- Ends the travel of a valve spindle after a quarter turn, at both ends.
- Datum: spindle axis, and the shoulder that the part rests on.
- Spindle: a 9 mm square above the shoulder, its corners turned to Ø11.95. With the valve shut, its sides lie along x and y.
- Body: a recess round the spindle, Ø18.5, with two opposite bays towards +x and -x that reach a radius of 13 mm, corners rounded 1.6 mm. Each bay ends in flat walls, parallel to the 45° lines and 2.5 mm beyond them.
- The recess floor is 0.3 mm below the shoulder; a gasket lies 6.2 mm above it. A circlip on the spindle keeps the part on; its groove starts 6.1 mm above the shoulder.
- Travel: 90°, from -45° (shut) to +45° (open), within 3° at each end.
- Load: 70 N m from a spanner, against either end.
- Under a rain cover outdoors, no oil. 4,000 a year.

The square hole is the hard-pressed spot. With 70 N m on 6 mm of thickness, the spindle's corners bear on it with about 570 MPa, so I use tempered 42CrMo4. Six millimetres nearly fills the height there is: 0.1 mm is left below the circlip's groove. Rolled plate can be a few tenths too thick for that, so it is ground to 5.9 to 6.0 mm before cutting.

Two opposite lugs share the torque, about 3,500 N each at 10 mm from the axis. They are 5 mm wide, twice the 2.5 mm by which the walls stand off, so they meet the walls flat after exactly 90°. Their tips reach 12.7 mm and clear the recess by 0.3 mm. The lugs stand at 45° to the square.

The outline is laser-cut, which needs no die. The square is broached afterwards with the lugs held in a nest, because the angle between the two sets the travel. It measures 9.1 mm, which lets the spindle turn 0.7° at each end. The 17.5 mm hub leaves about 2.5 mm of steel outside the square's corners. Zinc plating keeps off rust.

The part in CadQuery (millimetres):

```python
"""Stop plate."""

import cadquery as cq

HEAD_AF = 9
TRAVEL = 90
HUB_D, STOP_T, STOP_PLAY, STOP_FILLET = 17.5, 6, 0.1, 0.5
LUG_REACH, LUG_W, LUG_R = 12.7, 5, 1.6

lugs = (
    cq.Workplane("XY")
    .rect(2 * LUG_REACH, LUG_W)
    .extrude(STOP_T)
    .edges("|Z")
    .fillet(LUG_R)
)

head = (
    cq.Workplane("XY")
    .rect(HEAD_AF + STOP_PLAY, HEAD_AF + STOP_PLAY)
    .extrude(STOP_T)
    .edges("|Z")
    .fillet(STOP_FILLET)
)

plate = (
    cq.Workplane("XY")
    .circle(HUB_D / 2)
    .extrude(STOP_T)
    .union(lugs)
    # inside corners between hub and lugs
    .edges("|Z")
    .filter(lambda e: abs(e.Center().x) < HUB_D / 2)
    .fillet(STOP_FILLET)
    .rotate((0, 0, 0), (0, 0, 1), -TRAVEL / 2)
    .cut(head)
)

result = plate
```
